Behind the brake of a robot's wrist joint, this piece holds two encoder read heads, a cable tube's bearing and the driver board, whose transistors it also cools. Heights count from the brake's rear rim, 56 mm across, with three M3 threads on a 24 mm radius at 90, 210 and 330° from the port. The motor's barrel, 56.6 mm across, ends at −11 and gives the centre. The bearing, 18 × 4 mm, starts at 11.5. Magnet tracks lie at 2.2 and 7.5, read at 19.7 and 13.2 mm radius; their heads are 8.8 and 3.5 mm tall, need 0.5 mm gaps, and fasten with two M2, 12 mm apart, and two 2 mm pegs, 4 mm apart. The magnet rings' set screws, at 3.65 and 9.1, must be reachable from the side at 180°, where the housing's slanted edge ends below the brake's rim. The board sits at 21.5 on three M3 points at 24.5 mm radius, at 60, 180 and 300°. Motor leads at 0°, the brake's at 115° and the encoders' must get out to it, and the trunk cable must be gripped in a 10 mm hole. The housing leaves 74 mm; 3,000 a year.

Heads and bearing must share the motor's axis, so one cup does it all. It is turned from 6061-T6, which also carries heat, then milled, drilled and anodised.

Its skirt reaches 6 mm over the motor's barrel with 0.08 mm of play, and a step inside rests on the brake's rim. Three long M3 screws pull it down.

The deck's underside is at 11.5 mm. There the tall head reaches 8.8 mm down to the outer track and the flat one 3.5 mm to the inner, both with 0.5 mm gaps. Peg holes of 2.05 mm allow for scatter in the pegs' pitch.

The deck is 6 mm thick. Bosses lift the board 4 mm above it, which leaves room for a soft heat pad. The deck's bore holds the tube's bearing, and a central neck above it holds the cable grip.

A wide window and three notches let the leads out. Two 4 mm side holes admit the key for the magnet rings. At 61 mm across, the cup clears the housing easily.

The model, in CadQuery:

```python
"""Small encoder carrier. z counts from the housing's mouth; the brake's rear rim, from which the brief counts, lies at z = 70.5."""

import math
import cadquery as cq

LEAD = 0.5  # lead-in chamfer
CLOSE = 0.01
PILOT_PLAY = 0.08
PITCH = {2: 0.4, 3: 0.5, 4: 0.7, 5: 0.8, 6: 1, 8: 1.25}
CLEAR = {2: 2.4, 3: 3.4, 4: 4.5, 5: 5.5, 8: 9}
COUNTERBORE = {2: 4.4, 3: 6.5, 4: 8}
BEARING_WIDTH = 7
SHIELD_THICK = 9
SNAP_ROOM = 2.5
PILLAR_STUD = 6
ENCODER_ROOM = 11.5
DECK_THICK = 6
DECK_BOSS = 4
DECK_BOSS_D = 7
DECK_SKIRT = 6
DECK_SUNK = 3.2
NOTCH_R = 4.5
TUBE_BEARING_WIDTH = 4
RING_BACK = 1
MAGNET_THICK = 0.6
MAGNET_WIDE = 3.6
AIR_GAP = 0.5
RING_TRAVEL, KEY_HOLE, RING_SCREW_ANGLE = 0.8, 4, 180  # each ring slides so far either way to set its gap, and is locked through a hole in the encoder carrier
HEAD_HIGH = 3.5
HEAD_HOLES = 12
HEAD_GRIP = 3.5
PEG_PITCH = 4
MOTOR_HEAD_HIGH = 8.8
PEG_HOLE = 2.05  # its play takes up the scatter in the pitch of a head's two pegs
PILLAR_ANGLES = (60, 180, 300)
SHIELD_ANGLES = (90, 210, 330)
NOTCH_ANGLES = BRAKE_LEAD_ANGLE, MOTOR_HEAD_ANGLE, OUTPUT_HEAD_ANGLE = 115, 147, 240


def joint_sizes(**sizes):
    """A joint's table of sizes, with the heights of its stack. z runs from the housing's mouth to the cap, x toward the port."""
    j = type("Joint", (), sizes)
    j.front_top = j.front_z + BEARING_WIDTH
    j.stack_z = j.front_top + SNAP_ROOM + 1 + j.end_turn
    j.shield_z = j.stack_z + j.stack + j.end_turn + 1
    j.brake_z = j.shield_z + SHIELD_THICK
    j.brake_top = j.brake_z + j.brake_thick
    j.deck_z = j.brake_top + ENCODER_ROOM
    j.deck_top = j.deck_z + DECK_THICK
    j.ring_top, j.motor_ring_top = j.deck_z - HEAD_HIGH - AIR_GAP, j.deck_z - MOTOR_HEAD_HIGH - AIR_GAP
    j.ring_z = j.ring_top - MAGNET_THICK - RING_BACK
    j.shaft_top = j.ring_z - RING_TRAVEL
    j.board_z = j.deck_top + DECK_BOSS
    j.tube_top = j.deck_z + TUBE_BEARING_WIDTH
    j.neck_d = j.tube_bore + 4
    j.barrel_d = j.carrier_d - 0.4  # clear of the housing: the reducer alone centres the stator carrier
    j.deck_r, j.room_r = j.carrier_d / 2 + 2, j.brake_d / 2 - 2
    return j


SMALL = joint_sizes(
    carrier_d=57, front_z=17,
    stack=14, end_turn=4, lead_r=21,  # motor
    tube_bore=10, tube_bearing_d=18, motor_ring_d=43, output_ring_d=30,
    brake_d=56, brake_thick=11, pillar_r=24.5, window=14)


def polar(r, angle, z=0):
    return cq.Vector(r * math.cos(math.radians(angle)), r * math.sin(math.radians(angle)), z)


def chamfered(corners):
    """Corners (r, z), or (r, z, chamfer), as plain points."""
    points = []
    for k, (r, z, *size) in enumerate(corners):
        for other in (corners[k - 1], corners[(k + 1) % len(corners)]) if size else [None]:
            share = size[0] / math.dist((r, z), other[:2]) if size else 0
            points.append((r + (other[0] - r) * share, z + (other[1] - z) * share) if size else (r, z))
    return points


def level(z):
    return cq.Workplane("XY", origin=(0, 0, z))


def notch(r, z, angle, width, depth):
    """A slot with a round end, open outward."""
    return level(z).transformed(rotate=(0, 0, angle)).center(r + 10, 0).slot2D(20 + width, width).extrude(-depth)


def head_points(j, pitch):
    """The two read heads hang under the deck: a tall one reaches down past the output's ring to the motor's, a flat one lies over the output's."""
    heads = (j.motor_ring_d, MOTOR_HEAD_ANGLE), (j.output_ring_d, OUTPUT_HEAD_ANGLE)
    return [polar((d - MAGNET_WIDE) / 2, a) + polar(side * pitch / 2, a + 90) for d, a in heads for side in (-1, 1)]


def deck_windows(j):
    """Angles, radius of the round end's centre and width: for the motor's leads, and for the thin leads."""
    return [([0], j.lead_r - 3 + j.window / 2, j.window), (NOTCH_ANGLES, j.room_r + 1.5, 2 * NOTCH_R)]


def deck_section(j):
    skirt, seat, mouth, floor = (j.barrel_d + PILOT_PLAY) / 2, (j.tube_bearing_d + CLOSE) / 2, j.brake_z - DECK_SKIRT, j.tube_top + RING_TRAVEL
    return [(skirt, mouth, LEAD), (j.deck_r, mouth, LEAD), (j.deck_r, j.board_z, 0.3), (j.tube_bore / 2, j.board_z, LEAD), (j.tube_bore / 2, floor), (seat, floor), (seat, j.deck_z, LEAD),
            (j.room_r, j.deck_z), (j.room_r, j.brake_top), (skirt, j.brake_top)]


def encoder_carrier(j):
    """A cup that is centred on the stator carrier and screwed down on the brake's rim. Its deck holds the cable tube's bearing, both read heads and the trunk's grip; it carries board and cap, and cools the bridge."""
    part = cq.Workplane("XZ").polyline(chamfered(deck_section(j))).close().revolve(360, (0, 0, 0), (0, 1, 0))
    pillars = [polar(j.pillar_r, a) for a in PILLAR_ANGLES]
    part = part.cut(
        level(j.deck_top)
        .circle(j.deck_r + 1)
        .circle(j.neck_d / 2)
        .pushPoints(pillars)
        .circle(DECK_BOSS_D / 2)
        .extrude(DECK_BOSS)
    )
    for angles, r, width in deck_windows(j):
        for angle in angles:
            part = part.cut(notch(r, j.board_z, angle, width, j.board_z - j.brake_top + 1))

    # The core hole goes three pitches deeper than the thread.
    part = (
        part.copyWorkplane(level(j.board_z))
        .pushPoints(pillars)
        .cboreHole(3 - PITCH[3], 3, PILLAR_STUD, PILLAR_STUD + 3 * PITCH[3])
    )
    part = (
        part.copyWorkplane(level(j.deck_top))
        .pushPoints([polar(j.room_r - 2, a) for a in SHIELD_ANGLES])
        .cboreHole(CLEAR[3], COUNTERBORE[3], DECK_SUNK, DECK_THICK)
    )
    part = (
        part.copyWorkplane(level(j.deck_top))
        .pushPoints(head_points(j, HEAD_HOLES))
        .cboreHole(CLEAR[2], COUNTERBORE[2], DECK_THICK - HEAD_GRIP, DECK_THICK)
    )
    part = (
        part.copyWorkplane(level(j.deck_top))
        .pushPoints(head_points(j, PEG_PITCH))
        .hole(PEG_HOLE, DECK_THICK)
    )
    side = cq.Plane(origin=polar(j.deck_r, RING_SCREW_ANGLE), xDir=(0, 0, 1), normal=polar(1, RING_SCREW_ANGLE))
    return (
        part.copyWorkplane(cq.Workplane(side))
        .pushPoints([(z, 0) for z in ring_screws(j)])
        .hole(KEY_HOLE, j.deck_r - j.room_r + LEAD)
    )


def ring_screws(j):
    """The heights of the set screws of the motor's ring and of the output's, each halfway up the hub above its track."""
    hubs = (j.motor_ring_top, j.shaft_top), (j.ring_top, j.deck_z - RING_TRAVEL)
    return [(track + top) / 2 for track, top in hubs]


result = encoder_carrier(SMALL)
```
